Please design the panel that closes the front of a toy dinosaur's body. A lamp on the board behind must glow through it, and it also carries that board and guides a push button. We need 100,000 a year.

Datum: floor z = 0, centre plane x = 0, y forward.
- Opening: an ellipse centred at z = 70, 42.6 by 58.6 mm at y = 44, narrowing to 41.6 by 57.6 at y = 80. The outside continues the body's given surface.
- The two body halves close from the sides. Each has sockets for a 1.2 mm tongue: at z = 54, y 55 to 60, reaching x = 22.5; and at z = 74, y 47 to 52, reaching x = 25.
- Board: front face at y = 48.6, with holes for 2.6 mm tapping screws at x = ±13, z = 89.
- Button: 8 mm across, axis x = 0, z = 92, with a 10.4 mm flange that must stop at y = 55.2. A finger presses with about 2 N.

The panel has to pass light, hold screws and match a sculpted surface, so I mould it in translucent ABS with a 1.7 mm wall, which the folds of that surface vary from about 1.3 to 2.1 mm. It is drawn forward, the way the opening already narrows, and its edge keeps 0.15 mm from the opening all round.

Four tongues, two on each side, sit in the body's sockets. Closing the halves traps them, so the panel needs no screws of its own. Each tongue grows from a 1.3 mm web that ties it to the wall.

Two 5.4 mm bosses reach back to y = 48.6 and seat the board, with 2.1 mm pilot holes in which the screws form their thread. A tube 11 mm across at its rear end guides the button in an 8.4 mm bore. That end lies at y = 55.2 and overlaps the 10.4 mm flange by 1 mm all round, so the button cannot come out through the front. The bore widens forward, so it leaves the tool the same way as the rest.

The model, in build123d:

```python
"""Belly."""

import functools
import math
from build123d import *

WALL = 1.7  # under the plain skin, before its folds
LEAN = 0.035  # draft of a skin at its parting line
BODY = (
    (0, 23, 46.5, 41.5, 45, 38, 0, 2.8, 1),  # hips
    (0, 20.5, 82, 38, 44.5, 36.5, 6, 1.8, 20),  # chest and back
    (0, -13, 40.5, 32.5, 40, 25.5, -34, 2.1, 18),  # rump
    (0, -46, 56, 17, 21, 13.5, -42, 2, 20),  # root of the tail
    (0, -60, 70.5, 8, 13, 7.5, -32, 2, 14),  # tail
    (0, -69.5, 76.3, 5.2, 7, 4.4, -8, 2, 8),  # curl of the tail
    (0, -76, 76.8, 3.3, 4.8, 3.2, 0, 2, 5),  # tail tip
    (0, 40, 25, 28, 25, 15, 0, 3, 8),  # paunch
    (29, 27, 58, 11, 23, 24, 0, 3, 8),  # haunch
    (21, 41, 104, 11, 12, 14, 0, 2.6, 8),  # shoulder
    (61, 27, 50, 20, 70, 70, 0, 4, -3),  # seat of the leg
    (51.5, 50, 104, 20, 32, 30, 0, 4, -4),  # seat of the arm
    (0, 28.5, 117.5, 28.5, 26.5, 22, 0, 2.2, 16),  # neck
    (0, 15, 157.5, 45, 40.5, 36, -35, 2.7, 14),  # skull
    (0, 28, 148, 41, 28, 22, 0, 2.5, 10),  # cheeks
    (0, 47, 147, 34, 32.5, 24, 0, 2.5, 10),  # lower jaw
    (0, 46, 166, 33, 32, 20, 0, 2.3, 10),  # corners of the mouth
    (0, 47, 180, 33.5, 33.5, 18, 0, 2.3, 12),  # snout
    (0, 67, 190, 11, 9, 5.5, -25, 2, 10),  # nose
    (0, 19, 186, 33, 24, 11.5, 0, 2.6, 8),  # pate
    (29.5, 13, 191, 11.5, 21, 12, -5, 2.2, 14),  # brow
    (0, 16, 195, 11, 21, 7.5, 1, 2, 14),  # crest
    (0, -13, 184, 7, 6.5, 7, 0, 2, 6),  # upper knob
    (0, -19, 175.5, 5, 4, 4, 0, 2, 4),  # lower knob
)
BODY_SPINE = (
    (-77, 76.8, -2, -85, 6), (-76.5, 76.7, -4, 0, 6), (-69, 75, -14, 0, 5), (-61, 70, -20, 0, 8), (-47, 58, -16, 0, 8), (-33, 49, 2, 0, 8),
    (-10, 43, 30, 0, 9), (15, 48, 51, 0, 9), (24, 68, 68, 0, 8), (27, 89, 78, 0, 8), (29, 107, 83, 0, 5), (28, 119, 89, 0, 4),
    (27, 137, 90, -20, 5), (26, 151, 90, -27, 6), (24, 158, 90, -14, 6), (22, 160, 90, 3, 12), (21, 163, 90, 32, 12),
    (22, 166, 90, 58, 9), (24, 168, 90, 88, 0),
)
BODY_FOLDS = (
    (42, -4, 180, 15, 0.45), (18, -16, 182, 7, 0.12), (24, -21, 169, 11, 0.16), (33, -16, 159, 10, 0.1), (43, 6, 148, 12, 0.22),  # brow, crown, back of the head, cheek
    (18, -1, 105, 10, 0.25), (20, -13, 88, 8, 0.1), (14, -32, 68, 6, 0.09),  # shoulder blade, back, root of the tail
    (10, -54, 44, 12, 0.25), (29, -18, 34, 15, 0.2), (0, 68, 70, 24, 0.4),  # under the tail, rump, belly
)
BODY_SCALES = ((32, -17, 48, 14, 0.45), (22, -41, 50, 8, 0.2), (29, -2, 90, 6, 0.25))
BODY_RIDGES = (
    ((21, 8, 120), (23, 10, 109), 2.4, 0.6),  # tendon of the neck
    ((34.5, 13, 89), (35, 2, 74), 3, 1.2), ((35, 2, 74), (36.5, -2, 58), 3, 1.2),  # edge of the haunch
)
BODY_HIDE = (BODY_FOLDS, BODY_SCALES, BODY_RIDGES)
DRAFT, LEAST_DRAFT = 0.7, 0.55
RIB, WEB = 1.2, 1.3
SEAM = 0.15  # between the panel and its opening
PILOT = 2.1
BOSS = 5.4
LEAD_IN = 0.3
BELLY_W, BELLY_H, BELLY_Z, BELLY_FOOT = 42, 58, 70, 44
BELLY_TENONS = [(54, 55, 60, 17.5, 22.5), (74, 47, 52, 20.8, 25)]  # z, y from, y to, x of shoulder, x of tip
BOARD = Plane((0, 47, 89), x_dir=(-1, 0, 0), z_dir=(0, 1, 0))  # its parts face the belly
BOARD_T = 1.6
BOARD_HOLES = [(-13, 0), (13, 0)]
BUTTON_AT = (0, 3)
TACT_TOP = 5
BUTTON_D = 8
BUTTON_PLAY = 0.4
BUTTON_Z = BOARD_T + TACT_TOP + RIB  # top of the button's flange
GUIDE_Z = BUTTON_Z + BUTTON_PLAY


def depth(masses, point):
    """How far a point lies outside the blend of the masses."""
    d = None
    for x, y, z, a, b, c, tilt, n, blend in masses:
        sin, cos = math.sin(math.radians(tilt)), math.cos(math.radians(tilt))
        dx, dy, dz = point[0] - x, point[1] - y, point[2] - z
        a = a[dx > 0] if isinstance(a, tuple) else a
        u, v, w = abs(dx) / a + 1e-9, abs(dy * cos + dz * sin) / b, abs(dz * cos - dy * sin) / c
        r = (u**n + v**n + w**n) ** (1 / n)
        e = (r - 1) / math.hypot((u / r) ** (n - 1) / a, (v / r) ** (n - 1) / b, (w / r) ** (n - 1) / c)
        way, k = math.copysign(1, blend), abs(blend)
        d = e if d is None else way * (min(way * d, e) - max(1 - abs(way * d - e) / k, 0) ** 3 * k / 6)
    return d + LEAN * abs(point[0])


def reach(masses, start, way, inset, r=2.0):
    """How far it is from a point inside, along a unit vector, to the face that lies inset under the skin."""
    low, high, step = 0.0, 120.0, math.copysign(0.01, way[0])
    for _ in range(40):
        p = [s + w * r for s, w in zip(start, way)]
        d = depth(masses, p)
        slope = [(depth(masses, [v + step * (i == k) for k, v in enumerate(p)]) - d) / step for i in range(3)]
        miss = d + inset * min(max(math.hypot(*slope), 0.6), 1.1)
        if abs(miss) < 0.002:
            break
        low, high = (low, r) if miss > 0 else (r, high)
        r -= miss / max(sum(s * w for s, w in zip(slope, way)), 0.3)
        r = r if low < r < high else (low + high) / 2
    return r


def relief(hide, spot, section, column):
    """How far the hide stands over the plain skin at a spot of that section and column."""
    folds, scales, ridges = hide
    fade = lambda at, size: math.exp(-(((spot - Vector(at)).length / size) ** 2))
    waves = ((folds, (-1) ** section), (scales, math.cos(section * math.pi / 2) * math.cos(column * math.pi / 2)))
    height = sum(wave * h * fade(at, size) for patches, wave in waves for *at, size, h in patches)
    crests = [0.0]
    for start, end, size, h in ridges:
        run = Vector(end) - Vector(start)
        crests.append(h * fade(Vector(start) + run * min(max((spot - Vector(start)).dot(run) / run.dot(run), 0), 1), size))
    return height + max(crests, key=abs)


@functools.cache
def skin(masses, spine, inset=0.0, side=1, hide=((), (), ()), columns=24):
    """The solid half of a skin, on one side of x = 0, lofted through its sections."""
    stations = [[u + (v - u) * i / a[4] for u, v in zip(a[:4], b)] for a, b in zip(spine, spine[1:]) for i in range(a[4])] + [spine[-1][:4]]
    for _ in range(2):
        stations[1:-1] = [[(a + 2 * b + c) / 4 for a, b, c in zip(*three)] for three in zip(stations, stations[1:], stations[2:])]
    sections = []
    for k, (y, z, heading, cone) in enumerate(stations):
        start, ahead = Vector(0, y, z), Vector(0, 1, 0).rotate(Axis.X, heading)
        section, r = [], 2.0
        for j in range(columns + 1):
            turn = math.pi * j / columns
            across = Vector(1, 0, 0).cross(ahead) * math.cos(turn) + Vector(side * math.sin(turn) * (j < columns), 0, 0)
            way = across * math.cos(math.radians(cone)) + ahead * math.sin(math.radians(cone))
            r = reach(masses, tuple(start), tuple(way), inset, r)
            section.append(start + way * (r + (0 if inset else relief(hide, start + way * r, k, j))))
        sections.append(section)
    for section in (sections[0], sections[-1]):  # each end closes in a small flat
        first, chord = section[0], (section[-1] - section[0]).normalized()
        section[:] = [first + chord * (p - first).dot(chord) + Vector(p.X, 0, 0) for p in section]
    face = Face.make_surface_from_array_of_points(sections, tol=0, min_deg=3, max_deg=3)
    *ends, back, front = face.edges().sort_by(SortBy.LENGTH)
    chords = [Edge.make_line(e @ 0, e @ 1) for e in ends]
    return Solid(Shell([face, *(Face(Wire(pair)) for pair in zip(ends, chords)), Face(Wire([back, chords[0], front, chords[1]]))]))


def body(inset=0.0):
    return skin(BODY, BODY_SPINE, inset, 1, BODY_HIDE, 40 if inset else 52)


def cut(*solids):
    add(list(solids), mode=Mode.SUBTRACT)


def keep(solid):
    add(solid, mode=Mode.INTERSECT)


def post(d, z0, z1, at=(0, 0), draft=DRAFT):
    """A round feature, d across at z0, that narrows toward z1 (a negative draft widens it)."""
    plane, h = Plane((*at, z0), x_dir=(1, 0, 0), z_dir=(0, 0, math.copysign(1, z1 - z0))), abs(z1 - z0)
    return Solid.make_cone(d / 2, d / 2 - h * math.tan(math.radians(draft)), h, plane) if draft else Solid.make_cylinder(d / 2, h, plane)


def boss(d, tip, root, at=(0, 0)):
    return post(d, tip, root, at, -DRAFT)


def bore(d, mouth, bottom, at=(0, 0), draft=0, through=False):
    """A hole with a lead-in at its mouth; one that goes through has another at its far end."""
    r, h = d / 2, abs(bottom - mouth)
    far = [(r, h - LEAD_IN), (r + LEAD_IN, h)] if through else [(r - (h - LEAD_IN) * math.tan(math.radians(draft)), h)]
    profile = [(0, 0), (r + LEAD_IN, 0), (r, LEAD_IN), *far, (0, h)]
    return Pos(*at, 0) * turned([(x, mouth + math.copysign(z, bottom - mouth), 0) for x, z in profile])


def pilot(mouth, bottom, at):
    """The hole in which a screw forms its own thread."""
    return bore(PILOT, mouth, bottom, at, LEAST_DRAFT)


def outline(corners):
    """A face from its corners (x, y, radius)."""
    points = [Vector(x, y) for x, y, _ in corners]
    ends, edges = [], []
    for k, (*_, r) in enumerate(corners):
        here = points[k]
        before, after = (points[k - 1] - here).normalized(), (points[(k + 1) % len(points)] - here).normalized()
        half = math.radians(before.get_angle(after)) / 2
        ends.append((here + before * (r / math.tan(half)), here + after * (r / math.tan(half))))
        if r:
            edges.append(Edge.make_three_point_arc(ends[k][0], here + (before + after).normalized() * (r / math.sin(half) - r), ends[k][1]))
    return Face(Wire(edges + [Edge.make_line(ends[k - 1][1], ends[k][0]) for k in range(len(ends))]))


def rect(x0, x1, y0, y1, r=0):
    return outline([(x0, y0, r), (x1, y0, r), (x1, y1, r), (x0, y1, r)])


def grown(face, by):
    return Face(face.outer_wire().offset_2d(by, kind=Kind.INTERSECTION)) if by else face


def block(face, z0, z1, draft=DRAFT):
    """A face at z0, extruded to z1; it narrows on the way (a negative draft widens it)."""
    if draft < 0:
        return block(grown(face, -abs(z1 - z0) * math.tan(math.radians(draft))), z1, z0, -draft)
    face = face.moved(Pos(0, 0, z0))
    face = face if face.normal_at().Z * (z1 - z0) > 0 else -face
    return Solid.extrude_taper(face, (0, 0, z1 - z0), draft) if draft else Solid.extrude(face, (0, 0, z1 - z0))


def turned(corners):
    """A profile of (radius, z, corner radius), revolved about z."""
    return Solid.revolve(Plane.XZ * outline(corners), 360, Axis.Z)


def along_y(solid):
    """A feature drawn in x and z, with its height along -y."""
    return Plane.XZ * solid


def belly_plan(gap=0.0):
    plan = Face(Wire.make_ellipse(BELLY_W / 2 + 0.3 - gap, BELLY_H / 2 + 0.3 - gap)).moved(Pos(0, BELLY_Z))
    return along_y(Solid.make_loft([plan.outer_wire().moved(Pos(0, 0, -BELLY_FOOT)), Wire.make_ellipse(BELLY_W / 2 - 0.2 - gap, BELLY_H / 2 - 0.2 - gap).moved(Pos(0, BELLY_Z, -80))], True))


def belly_tenons():
    return [along_y(block(rect(x - 2.5, tip, z - RIB / 2, z + RIB / 2), -y0, -y1, LEAST_DRAFT)) for z, y0, y1, x, tip in BELLY_TENONS]


def belly_room():
    """Half of the room behind the belly, round its webs, the board's boss and the button's guide."""
    webs = [along_y(block(rect(x - 3.2, x + 3, z - WEB / 2, z + WEB / 2), -y0, -80, -LEAST_DRAFT)) for z, y0, _, x, _ in BELLY_TENONS]
    stand = boss(BOSS, BOARD_T, 30, BOARD_HOLES[0]) - pilot(BOARD_T, 30, BOARD_HOLES[0])
    return body(WALL).cut(*webs, BOARD * stand, BOARD * boss(BUTTON_D + 3, GUIDE_Z, 30, BUTTON_AT))


def belly_hole():
    return BOARD * post(BUTTON_D + 0.4, GUIDE_Z - 0.5, 30, BUTTON_AT, -LEAST_DRAFT)


with BuildPart() as p:
    add(body() - belly_room())
    keep(belly_plan(SEAM))
    add(belly_tenons())
    mirror(about=Plane.YZ)
    cut(belly_hole())

result = p.part
```
